A small servo in a robot's fork drives the wrist by a toothed belt. This part holds the motor and lets the fitter tension the belt. The datum is the motor's axis on the fork's seat face; x points away from the driven pulley, which is 122.9 mm off.

- Motor: 60 mm square, pilot Ø50 × 3, four Ø4.5 holes on a Ø70 circle at 45°. Its body hangs in a 67 × 63 mm opening in the seat.
- Seat: x from -59 to 34, y ±41.2, corners R20.
- Threads in the seat: M4, 8 deep, at (-39, ±24) and (9, ±35.5).
- The motor must shift at least 1.5 mm each way along x.
- The motor's pulley starts 10 mm above the seat; screw heads must stay below it.
- Peak belt force: 134 N.
- 400 a year, indoors.

The part bridges the opening, carries the motor from above and slides on the seat. A flat plate does all three. It is laser-cut from 4 mm mild steel, then drilled, tapped and zinc plated. Steel lets the four M4 motor threads hold in only 4 mm, and an M4 cap head on the plate ends 8 mm above the seat, under the pulley.

The four fixing holes are slots 7.5 × 4.5 mm along x. An M4 screw can move 3.5 mm in them, 1.75 mm each way. A Ø50.4 hole clears the motor's pilot.

The outline is 78 × 81 mm. It is widest at the screws and narrows toward the outer end, where it would otherwise meet the seat's R20 corners when the belt is drawn tight.

CAD program (CadQuery, mm):

```python
"""J5 motor plate."""

import math
import cadquery as cq

CENTRE = (0, 0)
CLEAR = {4: 4.5}  # ISO 273, medium


def polar(r, angle, at=CENTRE):
    return at[0] + r * math.cos(math.radians(angle)), at[1] + r * math.sin(math.radians(angle))


def corners(u, v, at=CENTRE):
    """The two or four points at plus and minus u and v."""
    return sorted({(at[0] + i * u, at[1] + j * v) for i in (-1, 1) for j in (-1, 1)})


SERVO_60 = {"pilot": 50, "circle": 70, "screw": 4}

J5_PLATE_T = 4
J5_PLATE_SLOTS = [*corners(0, 24, (-39, 0)), *corners(0, 35.5, (9, 0))]


def tangents(circles):
    """The straight lines from each circle (u, v, r) to the next, anticlockwise."""
    lines = []
    for (u0, v0, r0), (u1, v1, r1) in zip(circles, circles[1:] + circles[:1]):
        angle = math.degrees(math.atan2(v1 - v0, u1 - u0) - math.acos((r0 - r1) / math.hypot(u1 - u0, v1 - v0)))
        lines.append((polar(r0, angle, (u0, v0)), polar(r1, angle, (u1, v1))))
    return lines


def outline(circles):
    """The closed wire around these circles, along their tangents."""
    lines = tangents(circles)
    wire = cq.Workplane("XY").moveTo(*lines[0][0])
    for (_, b), (c, _) in zip(lines, lines[1:] + lines[:1]):
        wire = wire.lineTo(*b).tangentArcPoint(c, relative=False)
    return wire.close()


result = (
    outline([(27, -26, 4), (27, 26, 4), (12, 35.5, 5), (-38, 31.5, 9), (-38, -31.5, 9), (12, -35.5, 5)])
    .extrude(J5_PLATE_T)
    .faces(">Z")
    .workplane(origin=(0, 0, J5_PLATE_T))
    .tag("top")
    .hole(SERVO_60["pilot"] + 0.4)
    .workplaneFromTagged("top")
    .pushPoints(J5_PLATE_SLOTS)
    .slot2D(CLEAR[4] + 3, CLEAR[4])
    .cutThruAll()
    .workplaneFromTagged("top")
    .polarArray(SERVO_60["circle"] / 2, 45, 360, 4)
    .hole(SERVO_60["screw"])
)
```
